Each stator slot of a servo motor on a 600 V link must be insulated from its coils. There are twelve slots, so 144,000 pieces a year.

The slot, seen along the stack and measured from the shaft axis in mm: it opens to the bore through a mouth 3.2 wide, widens at radius 45 to 11.7, and ends at radius 64.5, where it is 22.1 wide with corners of radius 1. The stack is 80 long, built of stamped sheets that stagger slightly. At each end an insulator 3.5 thick continues the slot.

Enamelled wire 0.63 thick is laid in through the mouth. Afterwards a strip 10.4 wide and 1 thick closes the slot from inside. All is then set in resin. The winding runs at up to about 140 °C. Our shop has no machine that creases film into slots.

Without a creasing machine, thin film would have to be folded hot, piece by piece. An extruded profile arrives with its shape, and only has to be cut to length and pushed in. I use PPSU, which stands 140 °C for good.

The wall is 0.5 mm. Film would be thinner and leave more room for copper; that is the price of the profile. The outside is 0.05 mm smaller than the slot all round, to get past the stagger of the sheets.

The section lines both sides and the floor, then turns in under the tooth tips as two lips. They leave a mouth of 3.4 mm, just wider than the iron's own, so the wire's way is not narrowed. The closing strip laps each lip by (10.4 - 3.4) / 2 = 3.5 mm, which gives a long path from wire to iron. The length is 87 mm: the stack plus 3.5 mm at each end, flush with the insulators, so the wire meets no bare iron edge at the slot's ends.

The part in build123d (millimetres):

```python
"""Slot liner. A length of extruded profile that lines the whole slot, and the tooth tips up to its mouth; its play takes the sheets' stagger"""

import math
from build123d import *

STACK_L = 80
TEETH = 12
TOOTH_W = 12
SLOT_TOP = 45
SLOT_BOTTOM = 64.5
SLOT_R = 1
LINER_T = 0.5
LINER_PLAY = 0.05
LINER_MOUTH = 3.4
LINER_LIP_R = 0.75
INSULATOR_FLOOR = 3.5
LINER_L, LINER_INSIDE = STACK_L + 2 * INSULATOR_FLOOR, LINER_PLAY + LINER_T
HALF_PITCH = 180 / TEETH


def tan(degrees):
    return math.tan(math.radians(degrees))


def slot_half(radius):
    """Half the width of a slot between two parallel-sided teeth."""
    return radius * tan(HALF_PITCH) - TOOTH_W / 2 / math.cos(math.radians(HALF_PITCH))


def outline(corners, plane=Plane.XY):
    """A polygon with its corners rounded."""
    with BuildSketch() as sketch:
        Polygon(*[c[:2] for c in corners], align=None)
        for x, y, *radius in corners:
            if radius:
                fillet(sketch.vertices().sort_by_distance((x, y, 0))[0], radius[0])
    return plane * sketch.sketch


def liner_side(inset):
    """From the slot's mouth to its floor, so far inside the iron."""
    top, bottom, slant = SLOT_TOP + inset, SLOT_BOTTOM - inset, inset / math.cos(math.radians(HALF_PITCH))
    return [(top, LINER_MOUTH / 2), (top, slot_half(top) - slant, LINER_LIP_R + LINER_PLAY - inset), (bottom, slot_half(bottom) - slant, SLOT_R + LINER_PLAY - inset)]


def liner_section():
    half = liner_side(LINER_INSIDE)[::-1] + liner_side(LINER_PLAY)
    return half + [(x, -y, *r) for x, y, *r in half[::-1]]


with BuildPart() as liner:
    extrude(outline(liner_section()), LINER_L, dir=(0, 0, 1))

result = liner.part
```
